This piece lengthens a robot's forearm by 400 mm between two joints, and three concentric drive shafts run through it. Measured from its rear face, the arm behind offers a 150 mm bore 8 mm deep, twenty M10 threads 26 mm deep on a 202 mm circle and an 8 mm pin on that circle; the wrist housing ahead, at 400 mm, has a 149.9 mm spigot 6 mm long, twenty M10 screws that need threads on the same circle, and a like pin. Near the rear face it must also carry two 60 x 85 x 13 mm bearings for a shaft coupler, with four M6 threads on a 106 mm circle for their retainer; couplers up to 92 mm across turn behind it, and tubes of 45 mm ahead. The rear joint sees about 2.4 kN m of bending at rest and 1.8 kN m of torsion at peak, in foundry spray. Plan for 900 a year.

Weight out here loads the elbow, so the piece is a hollow A356 casting. It is sand-cast lying down, and flange, tube and bores are turned.

The rear joint has to be screwed from outside, because the shafts fill the middle. Behind the 225 mm tube the body narrows to a 174 mm neck, 48 mm long, where 40 mm bolts can be dropped in ahead of an 18 mm flange. The neck is the weakest section: 154 mm inside, with a modulus of 200 cm³, so 2.4 kN m gives 12 MPa. That leaves room for braking loads.

A web at the rear holds the bearings in a seat 26.1 mm deep, which leaves them 0.1 mm. The seat is bored slightly under 85 mm to grip.

Ahead of the neck the wall is 9.5 mm. It thickens inward at the front, where the twenty threads are 28 mm deep.

The model, in build123d:

```python
"""Arm extension."""

import math
from collections import namedtuple
from build123d import *

EXTENSION = 400
STOCK = 4  # on the machined faces of castings
LEAD_IN = 0.5
PITCH = {3: 0.5, 4: 0.7, 5: 0.8, 6: 1, 8: 1.25, 10: 1.5, 12: 1.75, 14: 2, 16: 2, 20: 2.5, 24: 2}
CLEAR = {3: 3.4, 4: 4.5, 5: 5.5, 6: 6.6, 8: 9, 10: 11, 12: 13.5, 16: 17.5, 20: 22}
CAP_HEAD = {4: (7, 3), 5: (8.5, 4), 6: (10, 5), 8: (13, 6), 10: (16, 8), 12: (18, 10), 16: (24, 14)}  # ISO 4762: head, key
EDGE_BREAK = 0.5
spigot = lambda d: round(d - 0.05 - d / 3000, 2)  # slides into a bore of d, about H8/f7
warm_seat = lambda d: round(d - d / 2500, 3)  # a bearing's seat in aluminium, which grips until it is 40 K warmer
every = lambda n, start=0: tuple(start + 360 * k / n for k in range(n))
DOWEL_L = {6: 20, 8: 24, 10: 24, 12: 40}  # locating pins, half in each piece
SPIGOT = 6
NOSE_D, NOSE_PILOT, NOSE_RING = 228, 150, (202, 10, every(20, 9))
RETAINER_RING = (106, 6, every(4, 45))
TUBE_D, NECK_D, EXTENSION_FLANGE = 225, 174, 18
B6912 = (60, 85, 13)
ADD, CUT = Mode.ADD, Mode.SUBTRACT
WAYS = {"+X": ((1, 0, 0), (0, 1, 0)), "-X": ((-1, 0, 0), (0, 1, 0)), "+Y": ((0, 1, 0), (1, 0, 0)), "-Y": ((0, -1, 0), (1, 0, 0)), "+Z": ((0, 0, 1), (1, 0, 0)), "-Z": ((0, 0, -1), (1, 0, 0))}


def facing(way, x=0, y=0, z=0):
    """A work plane through a point that looks along an axis."""
    return Plane((x, y, z), x_dir=WAYS[way][1], z_dir=WAYS[way][0])


def polar(radius, angle, about=(0, 0)):
    return about[0] + radius * math.cos(math.radians(angle)), about[1] + radius * math.sin(math.radians(angle))


def ring(pattern):
    return [polar(pattern[0] / 2, angle) for angle in pattern[2]]


def box(u0, u1, v0, v1, radius=0):
    return [(u0, v0, radius), (u1, v0, radius), (u1, v1, radius), (u0, v1, radius)]


def outline(corners):
    """A sketch through corners (x, y), or (x, y, radius) where they are rounded."""
    if sum(a[0] * b[1] - a[1] * b[0] for a, b in zip(corners, [*corners[1:], corners[0]])) < 0:
        corners = corners[::-1]  # counter-clockwise, so that a drafted pad rises on the right side
    points, runs = [Vector(c[0], c[1]) for c in corners], []
    for k, (corner, p) in enumerate(zip(corners, points)):
        back, on = (points[k - 1] - p).normalized(), (points[(k + 1) % len(points)] - p).normalized()
        half, radius = math.radians(back.get_angle(on)) / 2, corner[2] if len(corner) > 2 else 0
        leg = radius / math.tan(half) if radius else 0
        runs.append((p + back * leg, p + (back + on).normalized() * radius * (1 / math.sin(half) - 1), p + on * leg) if radius else (p, None, p))
    edges = []
    for (start, middle, end), (following, _, _) in zip(runs, runs[1:] + runs[:1]):
        if middle is not None:
            edges.append(Edge.make_three_point_arc(start, middle, end))
        if (following - end).length > 1e-6:
            edges.append(Edge.make_line(end, following))
    face = Face(Wire(edges))
    return face if face.normal_at().Z > 0 else -face


def pad(corners, z0, z1, on=Plane.XY, mode=ADD, draft=0):
    """Extrudes an outline from z0 to z1 over a work plane."""
    extrude(on.offset(z0) * outline(corners), amount=abs(z1 - z0), dir=on.z_dir * math.copysign(1, z1 - z0), taper=draft, mode=mode)


def spin(corners, on=Plane.XY, mode=ADD):
    """Revolves a half section of (radius, height) about a work plane's normal."""
    revolve(on * (Plane.XZ * outline(corners)), Axis(on.origin, on.z_dir), mode=mode)


def rod(d, z0, z1, on=Plane.XY, mode=ADD):
    spin(box(0, d / 2, z0, z1), on, mode)


Holes = namedtuple("Holes", "on spots d depth tap sink ream pitch point", defaults=(0, None, False, 0, 140))  # tap: length of thread; sink: (d, depth) of a counterbore; point: the drill's angle
Seat = namedtuple("Seat", "on d depth core fit above island", defaults=(0, False, STOCK + 1, 0))  # a round face or bore; core: the hole that is there
Flat = namedtuple("Flat", "on u v above", defaults=(STOCK + 1,))  # a face, from and to along both axes of its plane
Groove = namedtuple("Groove", "on d width")  # for a circlip in a bore, from its plane down
Lead = namedtuple("Lead", "on d depth")  # a cone of 30 degrees that leads a seal into a bore
Rim = namedtuple("Rim", "on size all_round", defaults=(EDGE_BREAK, True))  # a chamfer round the widest face on its plane, or along its longest edge
pitch_of = lambda h: h.pitch or PITCH[h.d]


def tapped(on, spots, d, length):
    return Holes(on, spots, d, length + 3 * PITCH[d], length)


def reamed(on, spots, d, depth):
    return Holes(on, spots, d, depth, ream=True)


def dowel_hole(on, dowel, facing_it=False):
    """A blind hole for half of a dowel; the piece that faces it has its angle the other way round."""
    d, radius, angle = dowel
    return reamed(on, [polar(radius, -angle if facing_it else angle)], d, DOWEL_L[d] / 2 + 1)


def clear(on, spots, d, depth, sink=0):
    return Holes(on, spots, CLEAR[d], depth, sink=(CAP_HEAD[d][0] + 2, sink) if sink else None)


def hole_section(h):
    core = h.d - pitch_of(h) if h.tap else h.d
    wall = [(h.d / 2, -h.tap), (core / 2, -h.tap)] if 0 < h.tap < h.depth else []
    end = (core if wall else h.d) / 2
    mouth = [(h.sink[0] / 2, STOCK), (h.sink[0] / 2, -h.sink[1]), (h.d / 2, -h.sink[1])] if h.sink else [(h.d / 2, 1)]
    return [(0, mouth[0][1]), *mouth, *wall, (end, -h.depth), (0, -h.depth - core / 2 / math.tan(math.radians(h.point / 2)))]


def seat_section(s):
    r, inner = s.d / 2, s.island / 2
    return [(inner, s.above), (inner, -s.depth), (r, -s.depth), *([(r, -LEAD_IN), (r + LEAD_IN, 0), (r + LEAD_IN, s.above)] if s.fit and not inner else [(r, s.above)])]


def rim_edges(among, rim):
    """The edges of a rim, among the faces of a piece."""
    level = [f for f in among.filter_by(GeomType.PLANE) if rim.on.contains(f.center(), 0.001) and f.normal_at().dot(rim.on.z_dir) > 0.999]
    border = max((f.outer_wire() for f in level), key=lambda wire: wire.length).edges()
    return border if rim.all_round else border.sort_by(SortBy.LENGTH)[-1:]


def machine(cuts):
    """Cuts faces, seats, chamfers and holes into the part that is being built."""
    for c in cuts:
        if isinstance(c, Flat):
            pad(box(*c.u, *c.v, 10), 0, c.above, c.on, CUT)
        elif isinstance(c, Seat):
            spin(seat_section(c), c.on, CUT)
        elif isinstance(c, Rim):
            chamfer(rim_edges(faces(), c), c.size)
        elif isinstance(c, Groove):
            rod(c.d, -c.width, 0, c.on, CUT)
        elif isinstance(c, Lead):
            spin([(0, 0), (c.d / 2 + c.depth * math.tan(math.radians(30)), 0), (c.d / 2, -c.depth), (0, -c.depth)], c.on, CUT)
        else:
            tool = Solid.revolve(Plane.XZ * outline(hole_section(c)), 360, Axis.Z)
            add([c.on.location * Pos(*spot) * tool for spot in c.spots], mode=CUT)


def steps(start, *runs):
    """A turned contour of (radius, z) from runs of (diameter, up to z); its ends are chamfered by turned()."""
    points = []
    for d, z in runs:
        points += [(d / 2, start), (d / 2, z)]
        start = z
    return points


def chamfered(contour, sign):
    """Breaks the ends and the outer corners of a contour; sign is 1 outside and -1 in a bore."""
    (r0, z0), (r1, z1), c = contour[0], contour[-1], LEAD_IN
    points = [(r0 - sign * c, z0), (r0, z0 + c)] if contour[1][0] == r0 else [(r0, z0)]
    for (ra, za), (r, z), (rb, zb) in zip(contour, contour[1:], contour[2:]):
        if za == z and r == rb and sign * (r - ra) > 2 * c:
            points += [(r - sign * c, z), (r, z + c)]
        elif zb == z and r == ra and sign * (r - rb) > 2 * c and z - za > 2 * c:
            points += [(r, z - c), (r - sign * c, z)]
        else:
            points.append((r, z))
    return points + [(r1, z1 - c), (r1 - sign * c, z1)]


Turned = namedtuple("Turned", "outside inside grooves undercuts", defaults=(None, (), ()))  # grooves outside and undercuts inside: (diameter, from, to)


def turned(shape, on=Plane.XY):
    """Revolves a turned piece, and cuts its bore and its grooves."""
    (_, z0), (_, z1) = shape.outside[0], shape.outside[-1]
    spin([(0, z0), *chamfered(shape.outside, 1), (0, z1)], on)
    if shape.inside:
        spin([(0, shape.inside[0][1]), *bore_contour(shape), (0, shape.inside[-1][1])], on, CUT)
    for d, start, end in shape.grooves:
        spin(box(d / 2, d / 2 + 8, start, end), on, CUT)
    for d, start, end in shape.undercuts:
        rod(d, start, end, on, CUT)


def bore_contour(shape):
    """A bore with its lead-ins; a blind end has none."""
    points = chamfered(shape.inside, -1)
    if shape.inside[0][1] > shape.outside[0][1]:
        points[:2] = [shape.inside[0]]
    if shape.inside[-1][1] < shape.outside[-1][1]:
        points[-2:] = [shape.inside[-1]]
    return points


NOSE_DOWEL = (8, NOSE_RING[0] / 2, 0)
PILOT = spigot(NOSE_PILOT)
EXTENSION_SHAPE = Turned(
    [*steps(-SPIGOT, (PILOT, 0), (NOSE_D, EXTENSION_FLANGE)), (NECK_D / 2, EXTENSION_FLANGE), (NECK_D / 2, 66), (TUBE_D / 2 - 8, 92), (TUBE_D / 2, 130), (TUBE_D / 2, EXTENSION)],
    steps(-SPIGOT, (warm_seat(B6912[1]), 2 * B6912[2] + 0.1 - SPIGOT), (78, 40), (136, EXTENSION - SPIGOT - 2), (NOSE_PILOT, EXTENSION)))
EXTENSION_ROOM = [(0, -40), (36, -40), (36, 27), (77, 34, 10), (77, 72, 20), (96, 96, 30), (103, 132, 40), (103, EXTENSION - 58, 12), (64, EXTENSION - 36, 4), (64, EXTENSION + 40), (0, EXTENSION + 40)]
EXTENSION_BOLTS = clear(facing("-Z"), ring(NOSE_RING), 10, EXTENSION_FLANGE + 1)
EXTENSION_WEB, EXTENSION_FRONT = facing("-Z", z=-SPIGOT), facing("+Z", z=EXTENSION)
EXTENSION_CUTS = [EXTENSION_BOLTS, tapped(EXTENSION_FRONT, ring(NOSE_RING), 10, 28), tapped(EXTENSION_WEB, ring(RETAINER_RING), 6, 14), dowel_hole(facing("-Z"), NOSE_DOWEL, True), dowel_hole(EXTENSION_FRONT, NOSE_DOWEL)]

with BuildPart() as extension:
    turned(EXTENSION_SHAPE)
    spin(EXTENSION_ROOM, mode=CUT)
    machine(EXTENSION_CUTS)

result = extension.part
```
